This is the visible front of a tilting indoor camera, 60,000 a year, moving from 5 degrees down to 45 up inside a dome of 38 mm inner radius, whose open window is 26 mm wide inside and spans elevations -10 to 76.5 degrees; it must always fill that window. From the ball's centre, front -y, it holds an 8.4 mm cover glass on the axis before a 14 mm lens, lamps at (±9.6, 14.2), a 6 mm laser at (0, 14.2) behind its own 9.6 mm window, a wedge that turns the beam down and has a flat 4.1 mm below its axis, a status lamp and light sensor at (±10.8, 6.4), and a microphone at (-9.7, 1.8). Behind it a lamp board lies at y -27.5 (screws at ±11.6, -4.6) and a main board at y -18.5 (screws at ±12, 21 and -11); a microSD card comes out of the top at y -19.5, a reset button is reached at (7, -16.6), and a finger may push with 20 N.

The face is part of a ball of 37.3 mm radius, so it keeps 0.7 mm from the dome at every angle. Its lower edge lies 56 degrees below the lens. At 45 degrees up that edge stands at -11 degrees, just past the window's edge at -10, and the window stays filled.

Black PC-ABS, 2 mm thick, is moulded along the lens axis, so all the optical bores come from a straight pull. A slide from above forms the card slot, the reset hole and the seat of their cover.

Each lamp has its own tube, which reaches back to the lamp board and keeps light from the sensor beside it. The lamp lenses drop in from outside on to keyed shoulders. Screw bosses at two depths carry the two boards, so the face is the one part that aligns lens, lamps and laser.

The model, in FreeCAD:

```python
"""Camera face."""

import math
import FreeCAD as App
import Part
from FreeCAD import Vector

DRAFT, FINE_DRAFT = 1.0, 0.6  # degrees; the fine one on bosses, ribs and bores
PILOT_D = 1.6
BOSS_D = 4.4
GRIP = 5
BALL_R, BALL_WALL = 37.3, 2
BALL_HALF, BALL_LOW_Y, BALL_HIGH_Y = 16.5, -20.8, -1.5
BEZEL_R, GLASS_R, GLASS_Y = 6, 4.2, -35.4
LAMP_X, LAMP_Z, LAMP_D = 9.6, 14.2, 7.3
DOT_X, DOT_Z, DOT_D = 10.8, 6.4, 2.9
PORT_D = 9.8
PORT_FLOOR_Y = -32.1
GATE_FLAT = 4.1
LAMP_SEAT_Y, LAMP_WAY_D, LAMP_KEY, LAMP_KEY_H = -28.9, 5.4, 2.8, 1.2
FLAP_W, FLAP_FRONT, FLAP_REAR, FLAP_T = 21, -22, -7, 1
RESET_AT = (7, -14.5)
CARD_Y, RESET_HOLE_Y, FLAP_PEGS, PEG_D = -19.5, -16.6, [(-7, -15), (5, -10)], 2.2
CARD_SLOT_W = 14.6
CARD_SLOT_T = 2.4
SCOOP_R = 12
SCOOP_Z = math.sqrt((BALL_R - FLAP_T) ** 2 - FLAP_FRONT**2)
LENS_SEAT_Y = -34.3
LENS_D = 14
LASER_D = 6
LASER_Y = -31.1
MIC_X = -9.7
MIC_Z = 1.8
MIC_PORT_D = 1
MIC_RING_D = 3.4
MIC_RING_T = 1
MIC_RING_SQUEEZE = 0.3
LAMP_BOARD_Y = -27.5
LAMP_BOARD_SCREWS = [(side * 11.6, -4.6) for side in (1, -1)]
FLANGE_T = 1.9
CAMERA_BOARD_Y = -18.5
CAMERA_SCREWS = [(side * 12, z) for z in (21, -11) for side in (1, -1)]
X, Y, Z = Vector(1, 0, 0), Vector(0, 1, 0), Vector(0, 0, 1)


def slope(degrees):
    return math.tan(math.radians(degrees))


def post(at, way, d, length, draft=FINE_DRAFT):
    """A round feature: d across at its tip, growing by its draft along way."""
    if draft:
        return Part.makeCone(d / 2, d / 2 + length * slope(draft), length, Vector(*at), way)
    return Part.makeCylinder(d / 2, length, Vector(*at), way)


def hole(at, way, d, depth, lead=0.0):
    """A straight hole, with a lead-in chamfer at its mouth."""
    bore = post(at, way, d, depth, 0)
    if lead:
        bore = bore.fuse(post(Vector(*at) + way * lead, -way, d, lead, 45))
    return bore


def pilot(at, way, depth):
    """A drafted hole for a thread-forming screw, PILOT_D across at the middle of the screw's grip."""
    mouth = PILOT_D + GRIP * slope(FINE_DRAFT)
    bore = post(at, way, mouth, depth, -FINE_DRAFT)
    return bore.fuse(post(Vector(*at) + way * 0.3, -way, mouth - 0.1, 0.3, 45))


def block(x0, x1, y0, y1, z0, z1):
    return Part.makeBox(x1 - x0, y1 - y0, z1 - z0, Vector(x0, y0, z0))


def rounded_block(x0, x1, y0, y1, z0, z1, radius):
    """A block with its upright edges rounded."""
    box = block(x0, x1, y0, y1, z0, z1)
    return box.makeFillet(radius, [e for e in box.Edges if e.BoundBox.ZLength > 1])


def outline(points):
    return Part.Face(Part.makePolygon(points + points[:1]))


def turned(points):
    """A solid of revolution about the lens' axis, from (radius, distance forward) points."""
    return outline([Vector(r, -forward, 0) for r, forward in points]).revolve(Vector(0, 0, 0), Y, 360)


def ball(radius):
    """A sphere with its poles on the tilt axis and its seam at the back."""
    sphere = Part.makeSphere(radius)
    sphere.Placement = App.Placement(Vector(0, 0, 0), App.Rotation(Vector(0, 1, -1), Vector(0, 1, 1), X, "ZXY"))
    return sphere


def flap_seat():
    """The recess for the card flap, with the ways through its floor."""
    grow = 0.15
    seat = rounded_block(-FLAP_W / 2 - grow, FLAP_W / 2 + grow, FLAP_FRONT - grow, FLAP_REAR + grow, 25, 45, 3 + grow)
    seat = seat.cut(ball(BALL_R - FLAP_T))
    ways = [post((x, y, 27.4), Z, PEG_D, 12, 0) for x, y in FLAP_PEGS]
    ways.append(rounded_block(-CARD_SLOT_W / 2, CARD_SLOT_W / 2, CARD_Y - CARD_SLOT_T / 2, CARD_Y + CARD_SLOT_T / 2, 27, 39, 0.5))  # for a microSD card, 11 x 1, and the nail that pushes it
    ways.append(post((RESET_AT[0], RESET_HOLE_Y, 28), Z, 1.6, 10, 0))
    return seat.multiFuse(ways)


def lamp_key(way):
    """A step on the lens' seat, which clocks it."""
    key = block(-LAMP_D / 2 - 0.3, -LAMP_KEY, -LAMP_KEY_H, 0, -LAMP_KEY, LAMP_KEY)
    # on the lamp's axis, with x pointing away from the lens
    place = App.Placement(Vector(way * LAMP_X, LAMP_SEAT_Y, LAMP_Z), App.Rotation(X, Vector(way * LAMP_X, 0, LAMP_Z)))
    return key.transformed(place.toMatrix())


def lamp_bore(way):
    """Takes a lamp lens from outside, down to a shoulder."""
    bore = post((way * LAMP_X, LAMP_SEAT_Y, LAMP_Z), -Y, LAMP_D - 0.05, LAMP_SEAT_Y + BALL_R)
    return bore.cut(lamp_key(way))


def microphone_port():
    """Opens inside the window at every tilt."""
    return post((MIC_X, -BALL_R, MIC_Z), Y, MIC_PORT_D, LAMP_BOARD_Y + BALL_R, DRAFT)


def make_camera_face():
    dot_y, mic_y = LAMP_BOARD_Y - FLANGE_T - 0.2, LAMP_BOARD_Y - MIC_RING_T + MIC_RING_SQUEEZE
    posts = [
        post((0, LENS_SEAT_Y, 0), -Y, LENS_D + 1.2, 3, 0),
        post((0, LASER_Y, LAMP_Z), -Y, PORT_D + 2.2, 6),
        post((0, LAMP_BOARD_Y - 0.3, LAMP_Z), -Y, LASER_D + 2.4, 4),
        post((MIC_X, mic_y, MIC_Z), -Y, MIC_RING_D + 0.2, 9),
        post(((MIC_X - DOT_X) / 2, dot_y, (MIC_Z + DOT_Z) / 2), -Y, 2.4, 8),  # a web between two tubes
    ]
    for way in (1, -1):  # the lamps' tubes stand on the board, and keep their light from the sensor
        posts.append(post((way * LAMP_X, LAMP_BOARD_Y, LAMP_Z), -Y, LAMP_D + 2.1, 9))
        posts.append(post((way * DOT_X, dot_y, DOT_Z), -Y, DOT_D + 2.3, 8))
    for places, y in ((LAMP_BOARD_SCREWS, LAMP_BOARD_Y), (CAMERA_SCREWS, CAMERA_BOARD_Y)):
        for x, z in places:
            posts.append(post((x, y, z), -Y, BOSS_D, y + BALL_R))
    inside = posts[0].multiFuse(posts[1:]).removeSplitter()
    for x, z in CAMERA_SCREWS:
        inside = inside.cut(pilot((x, CAMERA_BOARD_Y, z), -Y, 11.5))
    inside = inside.common(ball(BALL_R - 1))

    face = ball(BALL_R).cut(ball(BALL_R - BALL_WALL))
    tip_half, tip_y = BALL_HALF - 40 * slope(DRAFT), BALL_HIGH_Y - 40
    sides = outline([
        Vector(-BALL_HALF, BALL_HIGH_Y, -45),
        Vector(BALL_HALF, BALL_HIGH_Y, -45),
        Vector(tip_half, tip_y, -45),
        Vector(-tip_half, tip_y, -45),
    ])
    face = face.common(sides.extrude(Z * 90))
    face = face.cut(block(-20, 20, BALL_LOW_Y, 0, -40, 0))
    face = face.fuse(inside).removeSplitter()

    bezel = [(0, 30), (GLASS_R - 0.5, 30), (GLASS_R - 0.5, -GLASS_Y), (GLASS_R + 0.1, -GLASS_Y), (GLASS_R + 0.1, 36.1), (BEZEL_R - 0.8, 36.7), (BEZEL_R - 0.4, 36.7), (BEZEL_R - 0.2, 36.3), (BEZEL_R + 0.3, 37.3), (0, 38)]
    cuts = [turned(bezel)]
    port = post((0, PORT_FLOOR_Y, LAMP_Z), -Y, PORT_D, 6, 2)
    for low in (1.2, -PORT_D - 1.2):  # two keys under the flat of the laser's window clock its wedge, and the stub of its gate lies between them
        port = port.cut(block(low, low + PORT_D, PORT_FLOOR_Y - 1.2, PORT_FLOOR_Y, 0, LAMP_Z - GATE_FLAT - 0.1))
    cuts.append(port)
    cuts.append(hole((0, LAMP_BOARD_Y - 0.3, LAMP_Z), -Y, LASER_D + 0.2, LAMP_BOARD_Y - 0.3 - LASER_Y, 0.3))
    cuts.append(hole((0, LASER_Y, LAMP_Z), -Y, 4, 2))
    cuts.append(microphone_port())
    for way in (1, -1):
        cuts.append(lamp_bore(way))
        cuts.append(hole((way * LAMP_X, LAMP_BOARD_Y, LAMP_Z), -Y, LAMP_WAY_D, LAMP_BOARD_Y - LAMP_SEAT_Y))
        cuts.append(post((way * DOT_X, -BALL_R, DOT_Z), Y, DOT_D, 10))
    for x, z in LAMP_BOARD_SCREWS:
        cuts.append(pilot((x, LAMP_BOARD_Y, z), -Y, 6))
    cuts.append(flap_seat())
    cuts.append(post((0, FLAP_FRONT, SCOOP_Z + SCOOP_R), -Y, 2 * SCOOP_R, 4, 3))
    for tool in cuts:
        face = face.cut(tool)
    return face.removeSplitter()


result = make_camera_face()
Part.show(result)
```
